A soft strip is to arch over a toy bug's back and join its two middle legs, as part of the shell; 20,000 a year. Taking the legs' crank pins at their lowest as datum, the back below the strip is up to about 94 mm high and 52 mm wide, and the legs' outer faces stand 76 mm apart, each with an adhesive dot, 12.7 mm across and 1 mm thick, centred 33 mm up. A guide pin moves in each leg up to 26.6 mm and must stay free. The legs step in turn, 12 mm up and down and leaning up to 18° opposite ways, and the strip must follow without holding them back.

The strip has to twist at every step, so it is soft foam, only 2 mm thick. It is flat when cut, and a steel-rule die makes it from sheet in one stroke; it is then arched.

It is 38 mm wide with 16 mm corner radii. Over the two 1 mm dots it measures 78 mm inside. Its ends start 27 mm above the crank pins, just clear of the guide pins, and it stands 75 mm high. The inside of the top is then 100 mm up, about 6 mm above the back.

The arch has a 32 mm radius at the crown and 60 mm at the flanks. The last 25 mm on each side hangs straight, so that it lies flat on the dot. The dots sit so high that part of each overhangs the leg's round top, and the bond there needs a test.

CAD program (CadQuery, mm):

```python
"""Middle band. Its ends lie on z = 0, which is 27 mm above the crank pins."""

import math
import cadquery as cq

LEG_T = 3
MIDDLE_LEG_Y = 35
FOAM_T = 2
DOT_T = 1
MIDDLE_BAND = dict(width=38, corner=16, height=75, crown=32, flank=60, sweep=30, inside=MIDDLE_LEG_Y + LEG_T + DOT_T)
BAND_FLAT = 2.5


def band_runs(band):
    """Half a band from its middle: (flat, inside radius, angle) twice."""
    sweep = math.radians(band["sweep"])
    across = band["crown"] * math.cos(sweep) + BAND_FLAT * math.sin(sweep) + band["flank"] * (1 - math.cos(sweep))
    return [(band["inside"] - across, band["crown"], 90 - band["sweep"]), (BAND_FLAT, band["flank"], band["sweep"])]


def arch(band, out):
    """All that lies under the band's inside face, grown by out."""
    profile = cq.Workplane("YZ").moveTo(0, band["height"] - FOAM_T + out)
    start = 0
    for flat, radius, angle in band_runs(band):
        end = start + math.radians(angle)
        r = radius + out
        profile = profile.line(flat * math.cos(start), -flat * math.sin(start)).tangentArcPoint(
            (r * (math.sin(end) - math.sin(start)), r * (math.cos(end) - math.cos(start)))
        )
        start = end
    return profile.lineTo(band["inside"] + out, 0).hLineTo(0).mirrorY().extrude(band["width"] / 2, both=True)


band = MIDDLE_BAND

strip = arch(band, FOAM_T).cut(arch(band, 0))
outline = (
    cq.Workplane("XY")
    .box(band["width"], 2 * (band["inside"] + 5), band["height"] + 1, centered=(True, True, False))
    .edges("|Y and <Z")
    .fillet(band["corner"])
)

result = strip.intersect(outline)
```
